- Job: the lowest member of a small robot arm's fixed base. It ties the base to a wooden stage.
- Datum: the arm's vertical axis; +y is the rear, angles run from +x.
- Above it: six posts, 6.35 mm across flats with 4-40 threads, on a 44.5 mm radius every 60° from 0°. They carry a round deck of 101.6 mm diameter, 38.1 mm higher.
- Behind: the tongue of an electronics carrier lies on its top face, held by 4-40 screws at (±8, 36).
- Below: the stage, with 3.2 mm rubber feet between. Two No. 8 wood screws go in from above once the base is complete; the directions near 40° and 170° are free of leads and servos.
- Load: 0.9 N m of overturning, from any side.
- Width limit 130 mm. Indoors. 500 a year.

Everything here is a hole pattern in one plane, so I have the plate cut on a CNC router from 3.2 mm polycarbonate, with no tooling to pay off over 500 pieces. A laser would char and brown the edges of polycarbonate this thick.

The body is a 101.6 mm disc like the deck above, which leaves 4.7 mm of material outside the post holes. Stage screws within that disc could not be reached once the deck is on. Two ears therefore stand out at 40° and 170°, with their holes on a 57 mm radius. The edge of each 4.5 mm hole lies 3.9 mm outside the deck, so a screwdriver comes straight down.

The ears are 16 mm wide and have 5 mm fillets at all four corners with the disc, since overturning bends them there. One corner, at 179° on the ear at 170°, lies only 0.8 mm from the x axis, where the program's fillet line has to pass over the start of the disc's circle. It therefore skips only vertices within 0.5 mm of the axis; a limit of 1 mm would leave this corner sharp. Over both ears the plate measures 116 mm, inside the 130 mm limit. Post and carrier holes are 3.1 mm, clearance for 4-40.

CAD program (CadQuery, mm):

```python
"""Bottom plate."""

import math
import cadquery as cq

T = 3.2  # 1/8 inch polycarbonate
CLEAR = 3.1  # clearance hole for 4-40
BASE_D = 101.6
POST_R = 44.5
POSTS = 6
EAR_R, EAR_W, EAR_ANGLES, STAGE_HOLE_D = 57.0, 16.0, (40, 170), 4.5  # two ears outside the deck, clear of leads and servos, for No. 8 wood screws into the stage
CARRIER_HOLES = [(-8.0, 36.0), (8.0, 36.0)]


def polar(radius, degrees):
    return radius * math.cos(math.radians(degrees)), radius * math.sin(math.radians(degrees))


POST_AT = [polar(POST_R, k * 360 / POSTS) for k in range(POSTS)]
STAGE_HOLES = [polar(EAR_R, a) for a in EAR_ANGLES]


def is_ear_corner(edge):
    c = edge.Center()
    return abs(math.hypot(c.x, c.y) - BASE_D / 2) < 0.01 and abs(c.y) > 0.5


plate = cq.Workplane("XY").circle(BASE_D / 2).extrude(T)
for (x, y), angle in zip(STAGE_HOLES, EAR_ANGLES):
    ear = cq.Workplane("XY").center(x / 2, y / 2).slot2D(EAR_R + EAR_W, EAR_W, angle).extrude(T)
    plate = plate.union(ear)

plate = plate.edges("|Z").filter(is_ear_corner).fillet(5)  # all four ear corners, one of them 0.8 mm from the x axis

result = (
    plate
    .faces(">Z").workplane(origin=(0, 0, 0))
    .pushPoints(STAGE_HOLES).hole(STAGE_HOLE_D)
    .faces(">Z").workplane(origin=(0, 0, 0))
    .pushPoints(POST_AT + CARRIER_HOLES).hole(CLEAR)
)
```
